Cooling air enters our kiosk low in its flat metal back. Please design what holds the dust filter there, on the outside, so that a cleaner can change it with one screwdriver.

From the centre of the air inlet:
- The inlet is four level slots, 140 mm long and 9 mm high, 14 mm apart, about 5,000 mm² in all.
- The filter is a foam mat, 152 x 66 x 6 mm, which lies against the back and must not be crushed.
- M4 threads are ready in the back at x = ±88.

The kiosk stands with its back 100 mm from a wall, and the air comes through that gap, about 0.010 m³/s. The frame must not choke the inlet. Air must not slip round the mat. Halls reach 35 °C. 40 a year.

A pocket, a grille and two ears in one piece, 40 times a year, is a case for powder printing in PA12: no tool and no supports.

The pocket is 153 x 67 mm and 6 mm deep, so the mat has 0.5 mm of play round it and is held without being crushed. The walls round it are 2.5 mm thick and sit on the metal back, which closes the way round the mat.

The grille is 2 mm thick with 14 upright slots, 56 x 7 mm, and 3 mm bars between them. Its open area is about 5,300 mm², more than the inlet's, and the air passes at about 1.9 m/s.

Two rounded ears, 3 mm thick, carry 4.8 mm holes at ±88 mm for the M4 screws. The whole frame stands 8 mm off the back, with a 1 mm chamfer round its outer edge, and leaves the gap to the wall open.

CAD program (build123d, mm):

```python
"""Filter frame."""

from build123d import *

CLEAR = {3: 3.4, 4: 4.5, 6: 6.6, 8: 9}  # clearance holes by thread
INTAKE = (140, 56)
FILTER = (152, 66)
FILTER_T = 6
FILTER_PITCH = 176


def grid(size, about=(0, 0)):
    """The corners of a rectangle; a side of 0 leaves two."""
    return sorted({(about[0] + i * size[0] / 2, about[1] + j * size[1] / 2) for i in (-1, 1) for j in (-1, 1)})


def block(w, h, z0, z1, at=(0, 0), r=0, mode=Mode.ADD):
    """Adds or cuts a block from z0 to z1 in the part that is being built."""
    with BuildSketch(Plane.XY.offset(z0), mode=Mode.PRIVATE) as outline:
        with Locations(at):
            RectangleRounded(w, h, r) if r else Rectangle(w, h)
    extrude(outline.sketch, z1 - z0, dir=(0, 0, 1), mode=mode)


def holes(d, spots):
    """Cuts round holes in the sketch that is being drawn."""
    with Locations(*spots):
        Circle(d / 2, mode=Mode.SUBTRACT)


with BuildPart() as frame:
    with BuildSketch():
        RectangleRounded(FILTER[0] + 6, FILTER[1] + 6, 7)
    extrude(amount=FILTER_T + 2)
    chamfer(frame.edges().group_by(Axis.Z)[-1], 1)
    with BuildSketch():
        SlotCenterToCenter(FILTER_PITCH, 16)
        holes(CLEAR[4] + 0.3, grid((FILTER_PITCH, 0)))
    extrude(amount=3)
    block(FILTER[0] + 1, FILTER[1] + 1, 0, FILTER_T, r=4.5, mode=Mode.SUBTRACT)
    with BuildSketch():
        with GridLocations(INTAKE[0] / 14, 0, 14, 1):
            SlotOverall(INTAKE[1], 7, rotation=90)
    extrude(amount=FILTER_T + 2, mode=Mode.SUBTRACT)

result = frame.part
```
